- Closes the battery bay in the underside of a toy's handheld remote.
- Recess in the remote's shell: 64.3 × 26.3 mm, corner radius 3.15 mm, 1.6 mm deep. The door must lie flush.
- Behind it is the bay, 50.2 × 22.6 mm at its mouth, with two AAA cells whose sides end 0.35 mm above the recess's floor. Their springs push lengthwise, not on the door.
- The shell has screw bosses on the long middle line, 28.4 mm either side of the centre.
- Toy rules: it opens only with a tool, and the screws stay with the door.
- Screws in stock: countersunk, 2.2 mm thread, 4.2 mm head, with a 1.5 mm waist under the head.
- 100,000 a year.

No force from the cells reaches the door, so a flat plate is enough: white ABS, 64 × 26 × 1.6 mm, with 3 mm corners. That leaves 0.15 mm all round in the recess and makes it flush. It rests on the shell for about 7 mm at each end and 1.7 mm along most of the sides, so a thumb can't push it into the bay.

The screws decide the only detail. Each hole is 1.8 mm, between the 1.5 mm waist and the 2.2 mm thread. The screw is driven through once; after that its waist turns freely, and the thread can't come back through. A 90° countersink, 4.2 mm across, sinks the head level with the face. It is 1.2 mm deep and leaves 0.4 mm of plain hole to hold the thread.

Without ribs or hooks, the door needs only a plain two-part mould.

The part in CadQuery (millimetres):

```python
"""Remote door."""

import cadquery as cq

SCREW_HEAD = 4.2
KEEP_HOLE = 1.8
DOOR = (64, 26, 1.6)
DOOR_SCREW_X = 28.4


door = (
    cq.Workplane("XY")
    .box(*DOOR, centered=(True, True, False))
    .edges("|Z")
    .fillet(3)
    .faces("<Z")
    .workplane(origin=(0, 0, 0))
    .pushPoints([(DOOR_SCREW_X, 0), (-DOOR_SCREW_X, 0)])
    .cskHole(KEEP_HOLE, SCREW_HEAD, 90)
)

result = door
```
